Carries the glass code disc of an optical encoder and joins it to a motor's shaft. Heights are from the encoder's seat on the motor.

- Shaft end: 5.98 mm thick, ends at 5.5 mm, with an M3 thread 7 mm deep.
- Bearing pair: bore 8 mm, from 0.4 to 5.4 mm; bonded on. Only its inner ring may be touched.
- Code disc: glass, 21 mm outside, 8 mm bore, 1 mm thick, underside at 6.3 mm. It is centred on its track, at radius 8.6 mm, while turning in the bearings, and then bonded.
- A circuit board lies above, from 9.2 mm, with a 7 mm hole in its middle for the screw head and driver.
- Both directions of rotation, up to 6000 rpm.
- Yearly need: 100,000.

Every surface is round about one axis, so the hub is turned from 6061-T6 bar.

- The 6 mm bore slides on the shaft and ends in a floor 2.1 mm thick at 5.5 mm. One M3 × 8 screw pulls that floor against the shaft's end, with 5.9 mm of thread engaged. Thread locker must hold it, since the motor runs both ways.
- The journal is 7.98 mm, which leaves 0.02 mm for the bond in the bearings. The wall to the bore is 1 mm.
- A narrow step, 9.2 mm across and 0.2 mm high, meets the inner ring only. Above it the seat widens to 11 mm to carry the glass.
- The disc's pilot is 7.6 mm in an 8 mm hole. The 0.2 mm all round is deliberate: the disc is moved until its track runs true, so the fit of its hole doesn't matter.

The model, in FreeCAD:

```python
"""Encoder hub."""

import FreeCAD as App
import Part
from FreeCAD import Vector

CLEARANCE = {2: 2.4, 2.5: 2.9, 3: 3.4, 4: 4.5, 6: 6.6, 8: 9}
STUB_D = 6
STUB_END = 5.5
HUB_SCREW = (3, 8)
HUB_Z, HUB_TOP, HUB_SEAT_D, BOND_PLAY = 0.4, 7.6, 11, 0.02
DISC_BORE = 8
DISC_Z = 6.3
DISC_FLOAT = 0.2  # on its pilot: the disc is turned in the encoder's bearings and centred on its track to 0.002, then bonded

ENCODER_BEARING = {"number": "MR128", "bore": 8, "d": 12, "width": 5}  # a preloaded pair


def section(points):
    """Half a section (r, z), to revolve about z."""
    corners = [Vector(r, 0, z) for r, z in points]
    return Part.Face(Part.makePolygon(corners + corners[:1]))


def hub_outline():
    """(r, z) from the front face to the rear face; its shoulder touches the inner ring only."""
    journal = (ENCODER_BEARING["bore"] - BOND_PLAY) / 2
    shoulder = ENCODER_BEARING["bore"] / 2 + 0.6
    pilot = DISC_BORE / 2 - DISC_FLOAT
    end = HUB_Z + ENCODER_BEARING["width"]
    return [(journal - 0.3, HUB_Z), (journal, HUB_Z + 0.3), (journal, end), (shoulder, end), (shoulder, end + 0.2), (HUB_SEAT_D / 2, end + 0.2), (HUB_SEAT_D / 2, DISC_Z),
            (pilot, DISC_Z), (pilot, HUB_TOP - 0.3), (pilot - 0.3, HUB_TOP)]


def hub_bore():
    return [(STUB_D / 2 + 0.3, HUB_Z), (STUB_D / 2, HUB_Z + 0.3), (STUB_D / 2, STUB_END), (CLEARANCE[HUB_SCREW[0]] / 2, STUB_END)]


def make_encoder_hub():
    bore = hub_bore()
    profile = section([*hub_outline(), (bore[-1][0], HUB_TOP), *bore[::-1]])
    return profile.revolve(Vector(0, 0, 0), Vector(0, 0, 1), 360)


result = make_encoder_hub()
Part.show(result)
```
